Each wheel of a small combat robot comes as a unit with its motor, on a bracket with a flat foot. This piece carries that foot in the welded frame. Datum: the middle of the foot, under the axle; x forward, y outward.

- Behind is a mild steel frame bar with its front edge at x = −57. Ahead is the upright face of a steel cross member at x = 63.
- The foot is 80 mm long in x, 50 wide and 3 thick. It takes M5 screws at x = ±26, y = ±12.
- The screws go in and out from above at every tyre change. Nobody can hold a nut underneath.
- A landing puts 1000 N upward on the tyre, 68.5 mm outboard of the datum.
- Two a year, one for each side.

With no access from below, the thread has to be in this piece. It is S235 plate, 5 mm thick, which gives an M5 screw six turns and welds directly to both neighbours.

Tipping about the foot's inner edge, 1000 N × 93.5 mm pulls about 1.1 kN on each outer screw, which six turns in steel hold easily.

The plate is 120 mm long, filling the gap between bar and cross member, and 50 mm wide like the foot, so the foot's inner edge, about which it tips, is supported. A 34 × 30 mm window with 6 mm corners takes out 39 g between the screws and leaves 6.5 mm of steel beside each hole.

Outline and window are laser-cut, then the four holes are drilled and tapped. The piece is symmetrical across its width, so the same one serves left and right.

CAD program (CadQuery, mm):

```python
"""Drive bearer. Welded between the bottom bar and the cross angle; x = 0 lies under the axle"""

import cadquery as cq

TUBE = 15
REAR_BOTTOM = -57
SHOULDER = 78
M5 = 5
FOOT_L, FOOT_SCREW_X, FOOT_SCREW_Z = 50, 26, (-13, -37)
BEARER_T, BEARER_L, BEARER_WINDOW = 5, SHOULDER - TUBE - REAR_BOTTOM, (34, 30, 6)  # the foot is screwed on a steel bearer
SIDES = (1, -1)
FOOT_HOLES = [(s * FOOT_SCREW_X, z) for s in SIDES for z in FOOT_SCREW_Z]
BEARER_HOLES = [(x, z + FOOT_L / 2) for x, z in FOOT_HOLES]

window_l, window_w, window_r = BEARER_WINDOW
window = (
    cq.Workplane("XY")
    .rect(window_l, window_w)
    .extrude(BEARER_T)
    .edges("|Z")
    .fillet(window_r)
)

bearer = (
    cq.Workplane("XY")
    .moveTo(REAR_BOTTOM + BEARER_L / 2, 0)
    .rect(BEARER_L, FOOT_L)
    .extrude(BEARER_T)
    .cut(window)
    .faces(">Z")
    .workplane(origin=(0, 0, BEARER_T))
    .pushPoints(BEARER_HOLES)
    .hole(M5)
)

result = bearer
```
